A worm tilts the head of a welding positioner through 90 degrees by this toothed piece, which sits on the head's right end plate. Datum: the tilt axis and the end plate's outer face. Angles count from the rear horizontal, upward positive, with the table level.

The worm has one right-hand start, module 2, 26 mm pitch diameter, 30 mm outside. Its axis is 137.4 mm from the tilt axis and 21 mm out from the face. It meets the piece at -70 degrees with the table level and -160 with it upright, and 1 degree beyond either.

A pivot pin goes through on the axis: 35 mm shank, an 84 mm flange whose underside is 34 mm out, and four M8 screws on a 64 mm circle at 45 degrees. A fixed 20 mm square stop stands at 92 mm radius and -45 degrees, its face 43 mm out; the piece must meet it 1 degree past each end.

Torque is 420 N m, at hand speed, greased, in dust. 300 a year.

The worm only visits the lower half, so this is half a wheel with a round hub of 48 mm radius. Ductile iron, sand-cast, gives that outline with little waste; both faces, bore and throat are then turned. A 124-tooth wheel gives 31 turns of the worm for 90 degrees. The tooth force is 420 / 0.124 = 3.4 kN.

I cut 40 tooth spaces, 113 degrees between the first and last, for the 92 degrees that are used. They stand on a band 16 mm wide, throated so the worm touches along lines. The rim beside it stops at 116 mm radius, 6 mm clear of the worm.

The body is 40 mm thick, 3 mm short of the stop, with a recess 6 mm deep for the pivot flange. Two M10 screws and a 10 mm dowel join the pivot's four screws. If friction gave nothing, the dowel alone would carry 420 / 0.058 = 7.2 kN, or 92 MPa. Two more M10 screws have heads that meet the stop.

The model, in build123d:

```python
"""Tilt sector."""

from math import asin, cos, degrees, hypot, pi, radians, sin, sqrt, tan
from build123d import *

CORE = {4: 3.3, 5: 4.2, 6: 5, 8: 6.8, 10: 8.5, 16: 14}
CLEAR = {4: 4.5, 5: 5.5, 6: 6.6, 8: 9, 10: 11, 16: 17.5}
HEAD_D = {4: 7, 5: 8.5, 6: 10, 8: 13, 10: 16, 16: 24}  # ISO 4762
COUNTERBORE = {6: 11, 8: 15, 10: 18}  # DIN 974
LEAD_IN = 0.6
PIVOT_D = 35
TRUNNION_FLANGE = 84
TRUNNION_PCD = 64
HEAD_RIGHT = 181
PRESSURE, BACKLASH = 20, 0.12


class WormGear:
    """Normal module, the wheel's teeth, face width and outside diameter, the worm's pitch diameter and length."""

    def __init__(self, module, teeth, face, outside, worm_d, length):
        self.module, self.teeth, self.face, self.outside, self.worm_d, self.length = module, teeth, face, outside, worm_d, length
        self.helix = degrees(asin(module / worm_d))
        self.lead = pi * module / cos(radians(self.helix))
        self.wheel_r = teeth * self.lead / 2 / pi
        self.centres, self.throat_r = self.wheel_r + worm_d / 2, worm_d / 2 - module


TILT_GEAR = WormGear(2, 124, 16, 256, 26, 40)  # 4.4 degrees of lead lock it; 420 N m press the iron flanks with about 400 MPa, and ask 150 N at the grip of the worm's handwheel, 63 mm from its axis
SECTOR_T, SECTOR_TOP, SECTOR_HUB_R, SECTOR_PLAIN_R = 40, 6, 48, 116
SECTOR_GASHES, SECTOR_RECESS, SECTOR_SEAT, STOP_TAP = 40, 6, 26, 23
SECTOR_SCREWS = [(-50, -32), (50, -32)]
SECTOR_DOWEL = (57, -10)
STOP_R = 92
STOP_ANGLE = -45
STOP_W = 20
OVERTRAVEL = 1
SHAFT_X = 202
SHAFT_RISE = 20
DOWN = (Align.CENTER, Align.CENTER, Align.MAX)


def polar(r, angle):
    return r * cos(radians(angle)), r * sin(radians(angle))


def circle_of(pcd, count, first=0):
    return [polar(pcd / 2, first + 360 * k / count) for k in range(count)]


def lead_in(d):
    """A chamfer on the mouth of a bore, downward from each current location."""
    Cone(d / 2, d / 2 + LEAD_IN, LEAD_IN, align=DOWN, mode=Mode.SUBTRACT)


def flank(gear, z, depth, side):
    """The point of the wheel's flank, z off its middle, that the worm touches this far from its own axis."""
    r, lean, rise = hypot(depth, z), tan(radians(PRESSURE)), gear.lead / 2 / pi
    along = side * (gear.lead / 4 + BACKLASH / 2 - (r - gear.worm_d / 2) * lean) + rise * asin(z / r)
    contact = (depth - gear.worm_d / 2) / (side * lean * depth / r + rise * z / r ** 2)
    return Vector(gear.centres - depth, contact, z).rotate(Axis.Z, degrees((along - contact) / gear.wheel_r))


def gash(gear):
    """One tooth space of a throated wheel, on +X about z = 0, as a hob of the worm's size leaves it."""
    sections = []
    for z in [(gear.face + 0.2) * k / 4 for k in range(-2, 3)]:
        root = sqrt((gear.worm_d / 2 + 1.25 * gear.module) ** 2 - z ** 2)
        left, right = [[flank(gear, z, root - k * gear.module, side) for k in (0, 1.2, 2.4)] for side in (-1, 1)]
        bottom = Vector(gear.centres - root - 0.05, (left[0].Y + right[0].Y) / 2, z)
        sections.append(Wire([Edge.make_three_point_arc(*left), Edge.make_line(left[2], right[2]), Edge.make_three_point_arc(*right[::-1]), Edge.make_three_point_arc(right[0], bottom, left[0])]))
    return Solid.make_loft(sections)


MESH = SHAFT_RISE - 90
TRUNNION_SCREWS = circle_of(TRUNNION_PCD, 4, 45)
STOP_OFFSET = degrees(asin((STOP_W + HEAD_D[10]) / 2 / STOP_R)) + OVERTRAVEL
STOP_SCREWS = [polar(STOP_R, STOP_ANGLE + STOP_OFFSET), polar(STOP_R, STOP_ANGLE - 90 - STOP_OFFSET)]
THROAT_Z, TOOTH_STEP = SHAFT_X - HEAD_RIGHT, 360 / TILT_GEAR.teeth
BAND_MIDDLE, BAND_ARC = MESH - 45, (SECTOR_GASHES - 1) * TOOTH_STEP  # the worm stands at the middle of the teeth when the table is half tilted
BAND_FROM = THROAT_Z - TILT_GEAR.face / 2


def sector_outline(radius):
    with BuildSketch() as outline:
        Circle(radius)
        with Locations((0, SECTOR_TOP)):
            Rectangle(3 * radius, 2 * radius, align=(Align.CENTER, Align.MIN), mode=Mode.SUBTRACT)
        Circle(SECTOR_HUB_R)
        fillet(outline.vertices().filter_by(lambda v: abs(Vector(v).length - SECTOR_HUB_R) < 0.01 and abs(v.Y - SECTOR_TOP) < 0.01), 12)
    return outline.sketch


def band_outline(radius):
    with BuildSketch() as band:
        Circle(radius)
        Polygon((0, 0), *[polar(3 * radius, BAND_MIDDLE + k * BAND_ARC / 2) for k in (-1, 0, 1)], align=None, mode=Mode.INTERSECT)
    return band.sketch


with BuildPart() as sector:
    extrude(sector_outline(SECTOR_PLAIN_R), amount=SECTOR_T, dir=(0, 0, 1))
    extrude(Pos(0, 0, BAND_FROM) * band_outline(TILT_GEAR.outside / 2), amount=TILT_GEAR.face, dir=(0, 0, 1))  # the teeth stand on a band beyond the rim
    with Locations((0, 0, SECTOR_T)):
        CounterBoreHole(PIVOT_D / 2, TRUNNION_FLANGE / 2 + 1, SECTOR_RECESS)
        with Locations(*TRUNNION_SCREWS):
            Hole(CLEAR[8] / 2)
        with Locations(*SECTOR_SCREWS):
            CounterBoreHole(CLEAR[10] / 2, COUNTERBORE[10] / 2, SECTOR_T - SECTOR_SEAT)
        with Locations(SECTOR_DOWEL):
            Hole(10 / 2)
        with Locations(*STOP_SCREWS):
            Hole(CORE[10] / 2)
            Hole(10 / 2, STOP_TAP)
    with Locations((0, 0, SECTOR_T - SECTOR_RECESS)):
        lead_in(PIVOT_D)
    with Locations((0, 0, THROAT_Z)):
        Torus(TILT_GEAR.centres, TILT_GEAR.throat_r, mode=Mode.SUBTRACT)
        with PolarLocations(0, SECTOR_GASHES, BAND_MIDDLE - BAND_ARC / 2, BAND_ARC, endpoint=True):
            add(gash(TILT_GEAR), mode=Mode.SUBTRACT)

result = sector.part
```
